Background: this side plate ties a powered knee's shank to its hinge, on the side away from the gearbox, and so carries weight but no drive torque. Origin: the knee's axis at the plate's inner side; x forward, y up, z outward.
- Hinge: a ball bearing, 10 × 22 × 6, sits in the thigh's plate at z 5 to 11. That plate's inner face is at z 5. A 13.6 mm cap holds the inner ring.
- The motor's encoder comes within 1.4 mm of the inner side, 19 mm or more from the axis. On the axis, the rotor's end screw turns 3.3 mm from it.
- Bottom plate: M4 at x ±6.5 and ±19.5, y -67.5; 6 mm dowels at x ±27.5, y -65.
- Front bar: M3 at (65.4, -10.2) and (64.6, -19.2).
- Threads for attachments: M3 at (0, -65) and (±7, -51), M2.5 at (12, -18).
- The battery holder covers the plate's foot from y -61 down, x -39 to 25; its wall begins at z 4.6.
- Load: 1.67 kN at the hinge, half of a stumble.
- Four a year; low mass matters.

Behind the axle only the rotor's end screw turns, so nothing there can back a pressed-in axle, as the gearbox does on the other side. I mill the axle in one with the plate, from 7075-T6. The load acts 3 mm out from the axle's root: 1,670 × 3 = 5 N m, which gives about 52 MPa in the 10 mm stub, its M4 hole allowed for.

The plate is 4.5 mm thick, and leaves 0.5 mm to the thigh's plate. A 13.6 mm shoulder bridges that gap and bears on the inner ring only. The journal is 9.99 mm, a push fit, and 5.8 mm long, so that the cap clamps the ring and not the stub.

Axle, outline and dowel holes are cut in one holding, which keeps the hinge true to the bottom plate. Two windows take out metal between hinge, front bar and foot. The M4 screws are countersunk because the battery holder lies 0.1 mm over them. The front bar's are too, so that no head stands out.

The part in build123d (millimetres):

```python
"""Near lower plate. Its axle is a stub of its own metal, since nothing lies behind it to back a pressed one"""

import math
from typing import NamedTuple
from build123d import *

def polar(radius, angle):
    return radius * math.cos(math.radians(angle)), radius * math.sin(math.radians(angle))


def turned(point, angle):
    c, s = polar(1, angle)
    return point[0] * c - point[1] * s, point[0] * s + point[1] * c


def both_sides(x, y):
    return [(-x, y), (x, y)]


KNEE_FLEXION, KNEE_EXTENSION = 112, 5
PITCH = {2.5: 0.45, 3: 0.5, 4: 0.7, 5: 0.8, 6: 1.0, 8: 1.25}
CLEARANCE = {2.5: 2.9, 3: 3.4, 4: 4.5, 5: 5.5, 6: 6.6, 8: 9}
SUNK_HEAD = 2.24  # ISO 10642: head over thread
LEAD_IN = 0.3
PUSH = 0.01
DOWEL_PLAY = 0.03
SHAFT_D = 10
PLATE, WINDOW_EDGE = 4.5, 0.8
LOWER_IN = 46.5  # inner faces of the lower side plates
UPPER_IN = LOWER_IN + PLATE + 0.5
KNEE_TOP, CROSS_FRONT, CROSS_REAR = 73, 28, -27
STOP_ANGLE = 180 - KNEE_FLEXION / 2  # the rear bumpers meet on this line
FLEXION_PAD = 5
LIP_INNER, LIP_OUTER = turned((64, -FLEXION_PAD), STOP_ANGLE), turned((73, -FLEXION_PAD), STOP_ANGLE)
LOWER_SCREWS, LOWER_DOWELS, LOWER_DOWEL = [(x, -67.5) for x in (-19.5, -6.5, 6.5, 19.5)], both_sides(27.5, -65), (6, 14)  # into the bottom plate; the last pair is a dowel's diameter and length
BAR_BACK = 62
BAR_FRONT = 70
BAR_HIGH = 18
BAR_SCREWS = [((BAR_BACK + BAR_FRONT) / 2, y) for y in (4.5, 13.5)]
HINGE_R = 16
AXLE_JOURNAL = 5.8
AXLE_CAP_D = 13.6
NEAR_CAP_SCREWS = both_sides(7, -51)
NEAR_CAP_STAY = (12, -18)
HOLDER_SCREW = (0, -65)
Z = Vector(0, 0, 1)


def loop(corners, radius=0):
    """A face through corners (x, y). A third value is that corner's own radius, or "arc" for a point on an arc between its neighbours."""
    ends = [k for k, c in enumerate(corners) if "arc" not in c]
    edges = []
    for a, b in zip(ends, ends[1:] + ends[:1]):
        between = corners[(a + 1) % len(corners)]
        edges.append(Edge.make_three_point_arc(corners[a][:2], between[:2], corners[b][:2]) if "arc" in between else Edge.make_line(corners[a][:2], corners[b][:2]))
    face = Face(Wire(edges))
    for corner in (corners[k] for k in ends):
        if size := corner[2] if len(corner) > 2 else radius:
            face = face.fillet_2d(size, [min(face.vertices(), key=lambda v: (Vector(v) - Vector(corner[:2])).length)])
    return face if face.normal_at().Z > 0 else -face


def inverted(corners):
    return [(c[0], -c[1], *c[2:]) for c in reversed(corners)]


def tangent(point, radius, side):
    """Where a line from the point touches a circle about the origin."""
    return polar(radius, math.degrees(math.atan2(point[1], point[0]) + side * math.acos(radius / math.hypot(*point[:2]))))


def slab(faces, start, end, mode=Mode.ADD, plane=Plane.XY):
    """Extrudes outlines from one height to another."""
    for face in faces if isinstance(faces, list) else [faces]:
        extrude(plane.offset(start) * face, amount=end - start, dir=plane.z_dir, mode=mode)


def disc(radius, centre=(0, 0), bore=0):
    rim, *inner = (Wire.make_circle(r, Plane((*centre, 0))) for r in (radius, bore) if r)
    return Face(rim, inner)


def at_z(points, z):
    return [(x, y, z) for x, y in points]


def facing(point, out):
    return Location(Plane(Vector(point), z_dir=out))


class Bore(NamedTuple):
    """A hole. kind: plain, sunk (countersunk), thread, pin (reamed) or seat (bored, flat floor); mouth: the diameter of its chamfer."""
    kind: str
    d: float
    depth: float
    through: bool = True
    mouth: float = 0

    @property
    def core(self):
        return round(self.d - PITCH[self.d], 2) if self.kind == "thread" else self.d

    @property
    def drilled(self):
        """The depth to which the drill's full diameter goes."""
        return self.depth + (0 if self.through else 3.5 * PITCH[self.d] if self.kind == "thread" else 0.6 if self.kind == "pin" else 0)

    def tool(self):
        r, edge = self.d / 2, max(self.mouth - self.d, 0) / 2
        wall = [(r + edge, 0), (r, -edge)] if edge else [(r, 0)]
        floor = [(r, -self.depth), (0, -self.depth)]
        if not self.through and self.kind in ("thread", "pin"):
            core = self.core / 2 if self.kind == "thread" else r - 0.1
            floor = [floor[0], (core, -self.depth), (core, -self.drilled), (0, -self.drilled - core * math.tan(math.radians(20)))]
        return Solid.revolve(Plane.XZ * loop([(0, 0), *wall, *floor]), 360, Axis.Z)


def sunk(size, depth):
    return Bore("sunk", CLEARANCE[size], depth, True, SUNK_HEAD * size)


def thread(size, depth, through=False):
    return Bore("thread", size, depth, through)


def pin(d, depth, through=False):
    return Bore("pin", d, depth, through, d + 2 * LEAD_IN)


def holes(bore, points, out=Z):
    """Cuts one kind of hole at each point of a face that looks along out."""
    tool = bore.tool()
    add([tool.moved(facing(p, out)) for p in points], mode=Mode.SUBTRACT)


LOWER_BAR_SCREWS = [turned((x, y - BAR_HIGH), -KNEE_EXTENSION) for x, y in BAR_SCREWS]


def plate_windows(outlines, face):
    """Cuts them through a side plate, and chamfers them on its outer face."""
    slab(outlines, 0, face, Mode.SUBTRACT)
    chamfer([edge for edge in edges().filter_by_position(Axis.Z, face, face) if any(outline.is_inside((edge @ 0.5) - Z * face, 0.01) for outline in outlines)], WINDOW_EDGE)


def lower_plate(side, hub, windows):
    """z = 0 is the inner face."""
    out, face = Z * side, side * PLATE
    shoulder, chin, jaw = (turned(p, -KNEE_EXTENSION) for p in ((57, 0), (BAR_FRONT, 0), (BAR_FRONT, -BAR_HIGH)))
    inner, outer = inverted([LIP_OUTER, LIP_INNER])
    slab(loop([(*shoulder, 8), tangent(shoulder, hub, 1), (*polar(hub, 125), "arc"), tangent(inner, hub, -1), (*inner, 8), (*outer, 1.5), (CROSS_REAR, -KNEE_TOP), (CROSS_FRONT, -KNEE_TOP), (53.5, -51.5, "arc"), jaw, chin]), 0, face)
    plate_windows(windows, face)
    holes(sunk(4, PLATE), at_z(LOWER_SCREWS, face), out)
    holes(pin(LOWER_DOWEL[0] + DOWEL_PLAY, PLATE, True), at_z(LOWER_DOWELS, 0), -out)
    holes(sunk(3, PLATE), at_z(LOWER_BAR_SCREWS, face), out)
    holes(thread(3, PLATE, True), at_z([HOLDER_SCREW], face), out)


AXLE_SHOULDER, CAP_THREAD = UPPER_IN - LOWER_IN, thread(4, 7.5)
AXLE_END = AXLE_SHOULDER + AXLE_JOURNAL

with BuildPart() as plate:
    lower_plate(1, HINGE_R, [loop([(24, -11), (14, -24), (27, -58), (*polar(62, -40), "arc"), (58, -14)], 5), loop([(-13, -22), (-18, -44), (11, -44), (3, -22)], 5)])
    slab(disc(AXLE_CAP_D / 2), PLATE, AXLE_SHOULDER)
    slab(disc((SHAFT_D - PUSH) / 2), AXLE_SHOULDER, AXLE_END)
    chamfer(plate.faces().sort_by(Axis.Z)[-1].edges(), LEAD_IN)
    holes(CAP_THREAD, [(0, 0, AXLE_END)])
    holes(thread(3, PLATE, True), at_z(NEAR_CAP_SCREWS, PLATE))
    holes(thread(2.5, PLATE, True), at_z([NEAR_CAP_STAY], PLATE))

result = plate.part
```
